A removable cover for the motor of a laboratory actuator. It keeps out dust and hides the wiring. Coordinates: x along the motor, y sideways, z up from the foot pin.

The motor is 59 mm across, from x 24 to 99, on the axis y −19.6, z 42. Behind it a 46 mm square board carries plugs that end at x 120, and their leads turn back there. Leads also run beside the motor.

At x 24 the cover meets a plastic gear housing, 74 mm square, centred on y −19.6, z 46, with bulged sides of 65 mm radius, 6 mm corners and a 2.5 mm wall. Beside it the gear box is open up to y 21.8, from z 12 to 67; close that too. Four 2.9 × 16 mm tapping screws hold the cover. Two arrive from the housing at (y, z) −44.1, 17.5 and −44.1, 74.5, with heads at x 18; two enter the housing at 23, 16.5 and 23, 58.5. The motor gives off about 5 W on average. Make two a year.

A deep shell with bosses inside would suit a mould, but not for two pieces, so it is printed in white PA12 powder.

It continues the housing's 74 mm section to x 135 with a 2.5 mm wall. Under the motor that leaves 1 mm, above it 9 mm, and 12 mm behind the plugs for the leads to turn. A small flange at the joint closes the gear box's open side.

A lip, 3 mm long and 1.4 mm thick, enters the housing with 0.2 mm of play. It lines the shells up and makes dust turn a corner. It is cut away toward the gear box.

Two inner bosses, 13 mm long and ribbed to the wall, take the screws from the housing: 16 mm screws with heads at x 18 reach 10 mm into them. The other two pass through outer ears with seats at x 29, and get 11 mm of thread in the housing. All four can be undone without disturbing the gears.

The part in CadQuery (millimetres):

```python
"""Motor cover."""

import math
import cadquery as cq

MOTOR_Y, MOTOR_Z = -19.6, 42
CONSOLE_HALF = 19
JOINT_X = 24
WALL, PLAY = 2.5, 0.3
BOX_Z = 12
BOX_TOP = 67
BOX_HALF = CONSOLE_HALF + PLAY + WALL
BARREL = 74
BARREL_Z = 46
BARREL_SIDE_R = 65
BARREL_CORNER_R = 6
COVER_END = 135
COVER_END_R = 4
RIB = 2.5
LIP, LIP_T, LIP_PLAY, LIP_TO_Y, LOW_LIP_TO_Y = 3, 1.4, 0.2, -8, -29
EAR_Y = 23
EAR_R = 4
EAR_SEAT_X = 29
LOW_EAR_Z = 16.5
HIGH_EAR_Z = 58.5
HIGH_EAR = 17
HIGH_EAR_END = 34
EAR_SPOTS = [(EAR_Y, LOW_EAR_Z), (EAR_Y, HIGH_EAR_Z)]
SLEEVE_SPOTS = [(MOTOR_Y - 24.5, BARREL_Z + s * 28.5) for s in (-1, 1)]
BOSS_R = 3.6
BOSS_LENGTH = 13
TAPPING_PILOT = 2.3
TAPPING_CLEARANCE = 3.2
TAPPING_HEAD_ROOM = 6.2
DIMPLE = 7
DIMPLE_DEPTH = 1.2
DIMPLE_Z = (15, 44)
FAR_DIMPLE_X = 121


def barrel(x, length, inset=0):
    """The body of the motor cover from x on: flat above and below, bulged at the sides."""
    r, high, side = BARREL_SIDE_R - inset, BARREL / 2 - inset, BARREL / 2 - inset
    flat = BARREL / 2 - BARREL_SIDE_R + math.sqrt(r * r - high * high)
    return (
        cq.Workplane("YZ", origin=(x, MOTOR_Y, BARREL_Z))
        .moveTo(flat, high)
        .threePointArc((side, 0), (flat, -high))
        .lineTo(-flat, -high)
        .threePointArc((-side, 0), (-flat, high))
        .close()
        .extrude(length)
        .edges("|X")
        .fillet(BARREL_CORNER_R - inset)
    )


def block(x, y, z):
    """A block between the given limits."""
    return cq.Workplane(origin=(x[0], y[0], z[0])).box(x[1] - x[0], y[1] - y[0], z[1] - z[0], centered=False)


def along_x(y, z, d, x0, x1):
    """A cylinder that lies along x."""
    return cq.Workplane("YZ", origin=(x0, y, z)).circle(d / 2).extrude(x1 - x0)


def dimple(x, side):
    """The room of a shallow recess in that side of the barrel."""
    recess = block((x - DIMPLE / 2, x + DIMPLE / 2), sorted((MOTOR_Y, MOTOR_Y + side * BARREL)), DIMPLE_Z)
    return recess.cut(barrel(x - DIMPLE, 2 * DIMPLE, DIMPLE_DEPTH))


length = COVER_END - JOINT_X
room = barrel(JOINT_X, length - WALL, WALL).faces(">X").edges().fillet(COVER_END_R - WALL)

lip = (
    barrel(JOINT_X - LIP, LIP, WALL + LIP_PLAY)
    .union(barrel(JOINT_X, LIP, WALL / 2))
    .cut(barrel(JOINT_X - LIP, 2 * LIP, WALL + LIP_PLAY + LIP_T))
    .cut(block((0, COVER_END), (LIP_TO_Y, BOX_HALF), (0, 2 * BARREL_Z)))
    .cut(block((0, COVER_END), (LOW_LIP_TO_Y, 0), (0, MOTOR_Z)))
)
for y, z in SLEEVE_SPOTS:
    lip = lip.cut(along_x(y, z, 2 * (BOSS_R + PLAY), 0, JOINT_X))

high_ear = (
    cq.Workplane("YZ", origin=(JOINT_X, EAR_Y - EAR_R, HIGH_EAR_Z - 1))
    .rect(4 * EAR_R, HIGH_EAR)
    .extrude(HIGH_EAR_END - JOINT_X)
    .edges("|X")
    .fillet(2)
)

cover = (
    barrel(JOINT_X, length)
    .faces(">X")
    .edges()
    .fillet(COVER_END_R)
    .union(block((JOINT_X, JOINT_X + WALL), (MOTOR_Y, BOX_HALF), (BOX_Z, BOX_TOP)))
    .union(along_x(*EAR_SPOTS[0], 2 * EAR_R, JOINT_X, EAR_SEAT_X))
    .union(high_ear)
    .cut(room)
)
for side in (-1, 1):
    cover = cover.cut(dimple(FAR_DIMPLE_X, side))
cover = cover.union(lip)
for y, z in SLEEVE_SPOTS:
    edge = BARREL_Z + math.copysign(BARREL / 2 - 1, z - BARREL_Z)
    cover = (
        cover.union(along_x(y, z, 2 * BOSS_R, JOINT_X, JOINT_X + BOSS_LENGTH))
        .union(block((JOINT_X, JOINT_X + BOSS_LENGTH), (y, y + RIB), sorted((z, edge))))
        .cut(along_x(y, z, TAPPING_PILOT, JOINT_X, JOINT_X + BOSS_LENGTH - 1))
    )
for y, z in EAR_SPOTS:
    cover = cover.cut(along_x(y, z, TAPPING_CLEARANCE, JOINT_X, EAR_SEAT_X))
    cover = cover.cut(along_x(y, z, TAPPING_HEAD_ROOM, EAR_SEAT_X, HIGH_EAR_END))

result = cover
```
